Design the tube that leads a small boat's propeller shaft through the hull. It keeps the lake out, holds the after bush and stores grease for the bushes.

Measure from its after end, z forward, in mm. The shaft is 3.96 in diameter. The after bush has a body of 6.46 diameter and 9 length, and a flange 10 across that rests on the tube's end. The tube is glued into 8.2 bores from z = 0 to 18.4, from 137.4 to 174.3, just before it enters the hull, and from 209.4 to 216.9. Its forward end goes into an 8.1 socket whose floor lies at z = 225.

It is pushed in from astern, through holes that can't be seen. The propeller's thrust, up to 24 N, presses on the after end. The outside is wet all the time. Quantity: 400 a year.

This tube stays glued in for the boat's life, so it has to stand fresh water without a coating. Brass C260 does.

The glued bores set the outside at 8 mm, and the socket sets the length at 225 mm. I use a 1 mm wall. The 6 mm bore leaves about 1 mm round the shaft for grease.

That bore is too small for the 6.46 mm bush, so the after end is counterbored and reamed to 6.5 mm. The seat is 10 mm deep: the 9 mm body doesn't touch bottom, and the flange seats on the end face. The wall there is still 0.75 mm. With 24 N on that ring, 8 mm outside and 6.9 mm inside the lead-in, the pressure is about 2 MPa. The 0.2 mm lead-in helps the bush start square.

A 0.5 mm chamfer on the forward end finds the hidden holes.

CAD program (FreeCAD, mm):

```python
"""Shaft tube."""

import FreeCAD as App
import Part
from FreeCAD import Vector

TUBE_D, TUBE_WALL, TUBE_L, TUBE_SEAT, SEAT_L = 8, 1, 225, 6.5, 10  # the tube is packed with waterproof grease from a syringe, with the shaft drawn and both ends open
LEAD_IN = 0.2


def turned(profile):
    """A round piece about z from its (diameter, z) corners."""
    points = [Vector(d / 2, 0, z) for d, z in profile]
    face = Part.Face(Part.makePolygon(points + points[:1]))
    return face.revolve(Vector(0, 0, 0), Vector(0, 0, 1), 360)


bore = TUBE_D - 2 * TUBE_WALL

result = turned([(bore, SEAT_L), (TUBE_SEAT, SEAT_L), (TUBE_SEAT, LEAD_IN), (TUBE_SEAT + 2 * LEAD_IN, 0), (TUBE_D, 0),
               (TUBE_D, TUBE_L - 0.5), (TUBE_D - 1, TUBE_L), (bore, TUBE_L)])
Part.show(result)
```
